A cable enters a tapered rubber sleeve with a mouth much wider than itself. This filler closes the gap, keeps rain off the cable's end and lets a band clamp the cable through the sleeve. Datum: z = 0 is the contact face of the cable's end fitting.
- Cable jacket: 16.5 mm, starting at z = 48.
- End fitting: 20 mm in diameter from z = 41 to its end at z = 48, crimped to a 16 mm hexagon just before that; to be lapped by at least 5 mm.
- Outer sleeve: mouth at z = 40, bore 25 mm narrowing to 24.3 mm at z = 80.
- Band: 12.7 mm wide, centred at z = 54 on one cable end and z = 63 on the other. One part serves both.
- It must slide back for inspection.
- -40 to +60 °C, wet; 6,000 a year.

One constant section is enough, so the filler is cut from extruded EPDM tube. This rubber stays elastic at -40 °C and stands weather.

The bore is 16.5 mm, to lie on the jacket. Over the 20 mm fitting it stretches by about a fifth, which makes it hug the metal and shed water. The outside is 25 mm, which fills the outer sleeve with a light squeeze where the tube lies on the jacket. Over the fitting the tube swells to about 27.5 mm, so the sleeve's rubber mouth has to stretch by a tenth there and grips it firmly.

A length of 40 mm puts it from z = 40 to 80. That laps the fitting by 8 mm, 7 mm of it on the round part, and reaches 10 mm past the farther band position, so the band always presses on solid rubber. Nothing is bonded, and the tube can be pushed back along the cable.

CAD program (CadQuery, mm):

```python
"""Inner sleeve; z = 0 here is z = 40 in the brief."""

import cadquery as cq

CABLE_D = 16.5
FILLER_D, FILLER_L = 25, 40  # it fills the sleeve's mouth and is stretched over the ferrule's end, to shed rain
outside = FILLER_D
bore = CABLE_D
height = FILLER_L

tube = cq.Workplane("XY").circle(outside / 2).circle(bore / 2).extrude(height)

result = tube
```
